Two crossbars join the hulls of a small survey catamaran and carry its equipment; we need 50 a year. Each fits between two hull clamps whose end faces stand 500 mm apart. Each clamp has a fork 20.3 mm high with keys for 6 mm grooves, and an M6 bolt that enters 11 mm along the bar's axis.

Measured from the middle, a centre beam crosses underneath at 0, the boxes' supports lie on top at -130 and +170 mm, and a marker post is screwed to one bar's rear face at -171 and -201 mm. All use M4 or M5 screws, and must be movable along the bar to trim the craft. Allow 56 N at midspan between handles 530 mm apart, plus 8.8 N·m at an end, in sea water.

Equipment that moves for trim calls for continuous slots, not drilled holes. Slotted 20 x 20 mm profile in 6063-T6 gives one on every face, fits the clamps' forks and takes their keys.

Midspan load gives 56 x 530 / 4 = 7.4 N·m, and the end moment, which falls to zero at the other handle, adds half of its 8.8 N·m at midspan: 11.8 N·m in all. The section modulus is about 710 mm³, so the stress is 17 MPa. The bar sags about 0.35 mm under the midspan load, so a larger profile would only add weight.

The bar is sawn to 500 mm. Its 5 mm core is already the tapping size for M6, so each end is simply threaded, 16 mm deep for the 11 mm that the bolt enters. No hole crosses the bar, which leaves the full section along the span. Anodising comes after sawing and tapping, so that cut ends and threads are protected against sea water too.

The model, in build123d:

```python
"""Crossbar."""

from build123d import *

PROFILE, PROFILE_R, CORE_D = 20, 1.5, 5
SLOT_MOUTH, SLOT_LIP, SLOT_WIDE, SLOT_SIDE, SLOT_DEEP, SLOT_FLOOR = 6.2, 1.6, 11, 3.4, 6, 5.8
HALF = PROFILE / 2
BAR_LEN = 500
BAR_THREAD, BAR_THREAD_DEPTH = 6, 16
Z = Vector(0, 0, 1)


def frame(origin, z_dir, x_dir=None):
    return Location(Plane(origin=origin, x_dir=x_dir, z_dir=z_dir))


def profile(length):
    """Slotted 20 x 20 profile along z from 0."""
    flank = [(HALF, SLOT_MOUTH / 2), (HALF - SLOT_LIP, SLOT_MOUTH / 2), (HALF - SLOT_LIP, SLOT_WIDE / 2), (HALF - SLOT_SIDE, SLOT_WIDE / 2), (HALF - SLOT_DEEP, SLOT_FLOOR / 2)]
    with BuildPart() as bar:
        with BuildSketch():
            RectangleRounded(PROFILE, PROFILE, PROFILE_R)
            with PolarLocations(0, 4):
                Polygon(*flank, *((x, -y) for x, y in flank[::-1]), align=None, mode=Mode.SUBTRACT)
            Circle(CORE_D / 2, mode=Mode.SUBTRACT)
        extrude(amount=length)
    return bar.part


stock = profile(BAR_LEN)
with BuildPart() as bar:
    add(stock)
    with Locations(frame((0, 0, 0), -Z), Pos(0, 0, BAR_LEN)):
        Hole(BAR_THREAD / 2, BAR_THREAD_DEPTH)

result = bar.part
```
